Needed: the sliding front feeler of a small soccer robot, 2,000 a year. It lies level under the deck, is pushed back by a wall or the ball, and thereby breaks a circuit between two posts. Places are from the deck's middle, x right, y forward.

- It slides along y on four fixed necks, 4.7 across, at (±25, 55) and (±25, 70), with 1.9 between their shoulders and washers. Travel: 3.
- At rest it bears forward against two fixed 3 mm posts at (±45, 45) and joins them electrically.
- It carries two M3 screws at (±33, 57). From each a spring pulls toward (±25, 70) with 0.4 N at rest and 0.6 N when pushed in.
- It must clear hexagon spacers, 5.5 across flats, at (±30, 45), and posts, 5 across flats, at (±10, 55).
- The deck ends at y 75, and the corner feelers reach y 82. A flat wall must push this one fully in before it meets those.
- A 2 N push must be enough.

Joining two posts calls for a conductor on an insulating plate, so this is a piece of circuit board: FR4, 1.6 thick, with 0.3 play on the necks. A track joins its two eyes.

The front edge reaches y 87 in two shallow lobes, with 85 between them. Pushed in by 3 it still stands at 84, ahead of the corner feelers.

Four slots, 5 wide, guide it, and their front ends stop it after 3 mm. They are 0.6 longer than this travel needs, so that the slots never keep it from resting on both posts. Each post stands in a 9 mm eye centred at y 48, whose rear rim touches it at rest.

Two arms carry the eyes rearward round the hexagon spacers. Between them the rear edge stays at y 64, and at 61 when pushed in, clear of the middle posts. The springs lie aslant, so the push needed is 2 × 0.4 × 0.85 = 0.7 N at first and 1.1 N at the stop.

The hexagon spacers' corners reach 3.18 from their middles and may point any way. So the plate's slanting edge has its corners at x ±30 and ±26: pushed in by 3, it passes 3.76 from each spacer's middle. That leaves a gap of 0.5 with the side play on the necks, and 2.0 of laminate beside the slot. An edge 1 mm farther out would pass at 3.10, which is 0.07 too little, or 0.17 with the play.

CAD program (build123d, mm):

```python
"""Centre bumper. Drawn in the chassis's x and y, at rest."""

import math
from build123d import *

SIDES = (1, -1)  # right, left
M3_HOLE = 3.2
LAMINATE = 1.6
SLEEVE_HOLE = 5
SLEEVE_PLAY = 0.3
SPRING_POST = (25, 55)
NOSE_HOLLOW_Y, NOSE_LOBE, NOSE_SHOULDER = 85, (20.5, 87), (44, 77)
NOSE_TRAVEL, NOSE_SPARE = 3, 0.3  # the spare length of the slots lets both contacts close
NOSE_GUIDES = [SPRING_POST, (25, 70)]
NOSE_POST, NOSE_EYE_D = (45, 45), 9
NOSE_EYE = (NOSE_POST[0], NOSE_POST[1] + NOSE_EYE_D / 2 - 1.5)  # its plated rim rests against the post
NOSE_HOOK = (33, 57)


def both(point):
    return [(s * point[0], point[1]) for s in SIDES]


def holes(places, d):
    """Round holes in the sketch that is being built."""
    with Locations(*places):
        Circle(d / 2, mode=Mode.SUBTRACT)


def corners(sketch, *points):
    return [v for v in sketch.vertices() if any(math.dist((v.X, v.Y), p) < 0.01 for p in points)]


arm = NOSE_EYE_D / 2 + 3
rear = [(NOSE_EYE[0] + arm, 64), (NOSE_EYE[0] + arm, NOSE_EYE[1] - arm), (NOSE_EYE[0] - arm, NOSE_EYE[1] - arm), (NOSE_EYE[0] - arm, 53),
        (30, 53), (26, 49.5), (19.5, 49.5), (19.5, 64)]  # arms round the bracket spacers, clear of their corners when pushed in
with BuildPart() as bumper:
    with BuildSketch() as plan:
        with BuildLine():
            for s in SIDES:
                front = [(s * x, y) for x, y in ((0, NOSE_HOLLOW_Y), NOSE_LOBE, NOSE_SHOULDER)]
                TangentArc(front[0], (front[1][0] / 2, (NOSE_HOLLOW_Y + NOSE_LOBE[1]) / 2), tangent=(s, 0))
                TangentArc(front[1], (front[1][0] / 2, (NOSE_HOLLOW_Y + NOSE_LOBE[1]) / 2), tangent=(-s, 0))
                TangentArc(front[1], front[2], tangent=(s, 0))
                Polyline(front[2], *[(s * x, y) for x, y in rear])
            Line(*both(rear[-1]))
        make_face()
        fillet(corners(plan, *[p for k in (1, 2) for p in both(rear[k])]), 6)
        fillet(corners(plan, *[p for k in (0, 3, 4, 5, 6, 7) for p in both(rear[k])]), 2.5)
        for x, y in [p for guide in NOSE_GUIDES for p in both(guide)]:  # the slots' front ends stop the plate
            with Locations((x, y + (NOSE_TRAVEL - SLEEVE_PLAY - NOSE_SPARE) / 2)):
                SlotCenterToCenter(NOSE_TRAVEL + NOSE_SPARE, SLEEVE_HOLE, rotation=90, mode=Mode.SUBTRACT)
        holes(both(NOSE_EYE), NOSE_EYE_D)
        holes(both(NOSE_HOOK), M3_HOLE)
    extrude(amount=LAMINATE, dir=(0, 0, 1))

result = bumper.part
```
